- Closes the left half of a rover's front end and holds the forward camera. 10 a year.
- Datum: the frame's front face, at the body's middle, half-way up.
- Frame: two cross members, 20 mm high, centred 75 mm above and below the datum, with slots for M5 nuts. The body's side is 195 mm from the middle, where a matching half adjoins.
- Camera: a board 32 x 32 mm with four holes on a 28 mm square. Behind its lens is a block 17 x 17 x 6 mm; the lens is 14 mm across and ends 18.5 mm ahead of the board's face.
- The camera looks straight ahead from 40 mm left of the middle, at mid-height.
- Loads: knocks from brush and stones.
- Snow and rain; no water may pass the lens.

A round front sheds snow and glances off brush better than a flat one. The cover bulges 35 mm and has a 2.4 mm wall. Its top and bottom 20 mm stay solid over the cross members and take six M5 screws in counterbores.

The camera's board sits 16 mm ahead of the frame on four 6 mm posts with pilot holes for tapping screws. That puts the lens 0.5 mm behind the crown of the bulge, so a flat knock meets the cover first. Twigs, and round stones less than about 100 mm across, still reach the lens through its 14.6 mm hole, so I count it as a wearing part and keep a spare.

A collar round the lens holds an O-ring of 1.5 mm cord. The 16.4 mm seat leaves 1.2 mm for it, a squeeze of a fifth, and a 20° lead-in lets the ring enter without being cut.

This is one curved piece with posts and a seal seat, ten times a year, so I print it in PETG. It stands on its closed side, so the curve builds as an upright wall. The layers then run along the lens's axis and leave grooves under the O-ring, through which water can creep. A bare print doesn't seal here, so I have the seat coated thinly with epoxy, which fills the grooves, and sanded smooth and round at 16.4 mm once that has set. Only then does the ring go in.

CAD program (build123d, mm):

```python
"""Camera cover."""

import math
from functools import cache
from build123d import *

X = Vector(1, 0, 0)
BOTTOM = 149
TOP = 319
HALF_WIDTH, SKIN, SEAM = 195, 3, 0.4
COVER_BULGE, COVER_WALL, COVER_SCREWS = 35, 2.4, (32, 97, 162)
PROFILE = 20
LOW_Z, HIGH_Z, MID_Z, HEIGHT = BOTTOM + PROFILE / 2, TOP - PROFILE / 2, (BOTTOM + TOP) / 2, TOP - BOTTOM
ROWS = (LOW_Z - MID_Z, HIGH_Z - MID_Z)
PLAY = 0.3
CLEAR = {3: 3.4, 4: 4.5, 5: 5.5, 8: 8.2}  # M8 is for pivots, and fits closely
PILOT = {2.2: 1.85, 2.9: 2.45}
CAMERA_Y = 40
CAMERA_X = 16
CAMERA_SCREWS = 28
LENS = 14
LENS_HOLDER = 6
LENS_RING = 1.5
RING_LEAD, RING_LEAD_ANGLE = 1.2, 20  # the lead-in of the lens ring's seat, to ISO 3601-2
UP = (Align.CENTER, Align.CENTER, Align.MIN)
CUT = Mode.SUBTRACT


def facing(origin, normal, x=None):
    """A place whose z points along normal."""
    return Plane(origin=origin, x_dir=x, z_dir=normal).location


def boss(place, d, low, high, mode=Mode.ADD):
    with Locations(place * Pos(0, 0, low)):
        Cylinder(d / 2, high - low, align=UP, mode=mode)


@cache
def make_end_cover():
    """Half of a round end: x outward from the frame, y from the middle seam to the closed side."""
    edge, room = HEIGHT / 2, HEIGHT / 2 - PROFILE
    radius = (edge**2 + (COVER_BULGE - COVER_WALL) ** 2) / (2 * (COVER_BULGE - COVER_WALL))
    with BuildPart() as cover:
        for outer, high, length, mode in ((radius, edge, HALF_WIDTH, Mode.ADD), (radius - COVER_WALL, room, HALF_WIDTH - COVER_WALL, CUT)):
            with BuildSketch(Plane.XZ.offset(-SEAM / 2)):
                Rectangle(COVER_BULGE + 1, 2 * high, align=(Align.MIN, Align.CENTER))
                with Locations((COVER_BULGE - radius, 0)):
                    Circle(outer, mode=Mode.INTERSECT)
            extrude(amount=SEAM / 2 - length, mode=mode)
        for place in [facing((0, y, z), X) for y in COVER_SCREWS for z in ROWS]:
            boss(place, CLEAR[5], 0, SKIN, CUT)
            boss(place, 10.5, SKIN, PROFILE, CUT)
    return cover.part


def camera_screws():
    return [facing((CAMERA_X, CAMERA_Y + a * CAMERA_SCREWS / 2, b * CAMERA_SCREWS / 2), -X) for a in (-1, 1) for b in (-1, 1)]


@cache
def make_camera_cover():
    with BuildPart() as cover:
        add(make_end_cover())
        for place in camera_screws():
            boss(place, 6, CAMERA_X - COVER_BULGE + COVER_WALL, 0)
            boss(place, PILOT[2.2], -7, 0, CUT)
        lens = facing((CAMERA_X + LENS_HOLDER + PLAY, CAMERA_Y, 0), X)
        boss(lens, LENS + 7, 0, COVER_BULGE - CAMERA_X - LENS_HOLDER - COVER_WALL + 0.5)
        boss(lens, LENS + 2 * PLAY, 0, COVER_BULGE, CUT)
        bore = LENS + 1.6 * LENS_RING  # squeezes the O-ring by a fifth; coated with epoxy, and sanded back to this size
        boss(lens, bore, 0, RING_LEAD + LENS_RING + PLAY, CUT)
        with Locations(lens):
            Cone(bore / 2 + RING_LEAD * math.tan(math.radians(RING_LEAD_ANGLE)), bore / 2, RING_LEAD, align=UP, mode=CUT)
    return cover.part


result = make_camera_cover()
```
